A tracked robot's sprocket is made in two halves on one metal hub piece. This is the inner half, with the inner row of teeth. Distances run outward along the axle from the track's inner edge.

- Track: 7.6 mm pitch, 20 teeth, round knuckles of 1.4 mm radius. Teeth have room from 0 to 3.4 mm.
- Guide horns on the track sweep everything beyond 17 mm radius, from 9.5 to 25.5 mm.
- Hub piece: an 11 mm shoulder at 6.0 mm, then a nose 8 mm across with two flats 6 mm apart.
- Outer half: rests on this part at 11.6 mm, centred by a spigot 14.24 mm across and 2 mm long. The spigot has two opposite slots, 2.02 mm wide, to keep both rows of teeth in phase. They face the nose's flats, each in line with a tooth.
- A screw clamps the halves to the shoulder with 330 N.
- Torque 0.24 N m; wheel load 6.3 N.
- 6,000 a year.

The teeth sit near the track's edge and the clamping faces lie further out, so a dome joins them. It stays inside the horns' sweep and pulls straight from a two-part mould. ABS is stiff enough: the 330 N clamp puts about 8 MPa on the ring that bears on the shoulder.

The toothed rim is 2.6 mm wide and 52.2 mm over its tips. Tooth gaps have a 1.55 mm radius, which gives the knuckles 0.15 mm.

The hub would be a thick lump that sinks as it cools, so a ring groove cores it out and leaves walls of about 2 mm, and 2.8 mm behind the flats. The mouth of the same groove takes the outer half's spigot with 0.08 mm of play a side, which the draft brings down to 0.05 mm at the spigot's end. Two dogs, 2 mm wide, bridge the groove and enter the slots with 0.02 mm, which is under 0.1 mm at the teeth. The socket for the nose has 0.08 mm of play at its narrow end, 0.6 degrees of draft and a chamfered mouth.

CAD program (CadQuery, mm):

```python
"""Sprocket dish."""

import math
import cadquery as cq

PITCH = 7.6
TRACK_IN = 53.5
TEETH = 20
PITCH_R = PITCH / 2 / math.sin(math.pi / TEETH)
COUPLING_X = 39
COUPLING_L = 20.5
NOSE_D = 8
NOSE_FLATS = 6
WALL, ROOT_R = 1.8, 0.5  # of all the wheel mouldings; the radius in their inside corners
TIP_R, TIP_FILLET, SEAT_R, FLANK = 26.1, 0.7, 1.55, 38
INNER_RIM = (0.3, 2.9)
RIM_R = 22
DISH_R, DISH_HUB_R, DISH_FLOOR_Z = 19, 9.2, 11.4
NUBS, NUB_D, NUB_H = 4, 2.2, 3.5
DISH_HUB_Z = COUPLING_X + COUPLING_L - TRACK_IN
CROWN_Z, GROOVE, SPIGOT_L = 13.6, (5.8, 7.2), 2  # the dish's crown is cored, and takes the outer half's hub as a spigot
SPLIT_Z = CROWN_Z - SPIGOT_L
SOCKET_PLAY = 0.08
SOCKET_DRAFT = 0.6
SOCKET_LEAD_IN = 0.3
DOG_W = 2
DOG_FROM = 4.6
RIVET_R = 20.4
RIVET_D = 1.2


def round_roots(profile, roots):
    """Rounds the inside corners of a wheel's section, but for those of its shallow steps."""
    selector = cq.selectors.NearestToPointSelector((*roots[0], 0))
    for root in roots[1:]:
        selector = selector + cq.selectors.NearestToPointSelector((*root, 0))
    return cq.Sketch().face(profile).vertices(selector).fillet(ROOT_R).reset()


def toothed_rim(thickness):
    """The ring of teeth, one of them on the x axis."""
    lean = math.radians(FLANK)
    touch = (-SEAT_R * math.sin(lean), SEAT_R * math.cos(lean))
    mouth = (touch[0] + 4 * math.cos(lean), touch[1] + 4 * math.sin(lean))
    gap = (
        cq.Workplane("XY")
        .moveTo(*mouth)
        .lineTo(*touch)
        .threePointArc((-SEAT_R, 0), (touch[0], -touch[1]))
        .lineTo(mouth[0], -mouth[1])
        .close()
        .extrude(thickness)
        .val()
    )
    gaps = (
        cq.Workplane("XY")
        .polarArray(PITCH_R, 180 / TEETH, 360, TEETH)
        .eachpoint(lambda loc: gap.moved(loc))
    )
    return (
        cq.Workplane("XY")
        .circle(TIP_R)
        .circle(RIM_R - 0.5)
        .extrude(thickness)
        .cut(gaps)
        .edges("|Z")
        .filter(lambda e: math.hypot(e.Center().x, e.Center().y) > TIP_R - 0.01 and abs(e.Center().y) > 0.01)
        .fillet(TIP_FILLET)
    )


def nose_socket(growth=0):
    """The hub piece's nose with play; its flats back up the clamp."""
    return (
        cq.Sketch()
        .circle((NOSE_D + SOCKET_PLAY) / 2 + growth)
        .rect(NOSE_FLATS + SOCKET_PLAY + 2 * growth, 2 * NOSE_D, mode="i")
    )


back, front = INNER_RIM
groove_z = DISH_HUB_Z + WALL
profile = (
    cq.Workplane("XY")
    .polyline([
        (DISH_HUB_R, DISH_FLOOR_Z), (DISH_HUB_R - 0.2, DISH_HUB_Z), (0, DISH_HUB_Z), (0, SPLIT_Z), (GROOVE[0], SPLIT_Z),
        (GROOVE[0] + 0.1, groove_z), (GROOVE[1] - 0.1, groove_z), (GROOVE[1], CROWN_Z), (DISH_HUB_R, CROWN_Z),
    ])
    .radiusArc((DISH_R + 1.5, front), 24)
    .lineTo(RIM_R, front)
    .lineTo(RIM_R, back)
    .lineTo(DISH_R, back)
    .lineTo(DISH_R - 0.2, back + WALL)
    .radiusArc((DISH_HUB_R, DISH_FLOOR_Z), -22)
    .close()
    .val()
)
section = round_roots(profile, [
    (DISH_HUB_R, DISH_FLOOR_Z),
    (GROOVE[0] + 0.1, groove_z),
    (GROOVE[1] - 0.1, groove_z),
    (DISH_R + 1.5, front),
])
dish = cq.Workplane("XZ").placeSketch(section).revolve(360, (0, 0, 0), (0, 1, 0))
dish = dish.union(toothed_rim(front - back).translate((0, 0, back)))

rivet = cq.Solid.makeCone(RIVET_D / 3, RIVET_D / 2, back)
rivets = cq.Workplane("XY").polarArray(RIVET_R, 0, 360, TEETH).eachpoint(lambda loc: rivet.moved(loc))
nub = cq.Solid.makeCone(NUB_D / 2 - 0.1, NUB_D / 2, NUB_H, pnt=cq.Vector(0, 0, DISH_FLOOR_Z + 0.2 - NUB_H))
nubs = (
    cq.Workplane("XY")
    .polarArray(DISH_HUB_R + NUB_D / 4, 180 / NUBS, 360, NUBS)
    .eachpoint(lambda loc: nub.moved(loc))
)
dish = dish.union(rivets).union(nubs)

socket_l = SPLIT_Z - DISH_HUB_Z
socket = (
    cq.Workplane("XY", origin=(0, 0, DISH_HUB_Z))
    .placeSketch(
        nose_socket(socket_l * math.tan(math.radians(SOCKET_DRAFT))),
        nose_socket().moved(cq.Location(cq.Vector(0, 0, socket_l))),
    )
    .loft()
)
dish = (
    dish.cut(socket)
    .edges(cq.selectors.BoxSelector((-5, -5, DISH_HUB_Z - 0.1), (5, 5, DISH_HUB_Z + 0.1), boundingbox=True))
    .chamfer(SOCKET_LEAD_IN)
)

# Two dogs bridge the groove, and rise to the crown
dog = (
    cq.Workplane("YZ", origin=(DOG_FROM, 0, 0))
    .moveTo(0, (groove_z + CROWN_Z) / 2)
    .rect(DOG_W, CROWN_Z - groove_z)
    .extrude(GROOVE[1] + 0.2 - DOG_FROM)
    .edges("|X and >Z")
    .chamfer(SOCKET_LEAD_IN)
)
result = dish.union(dog).union(dog.rotate((0, 0, 0), (0, 0, 1), 180))
```
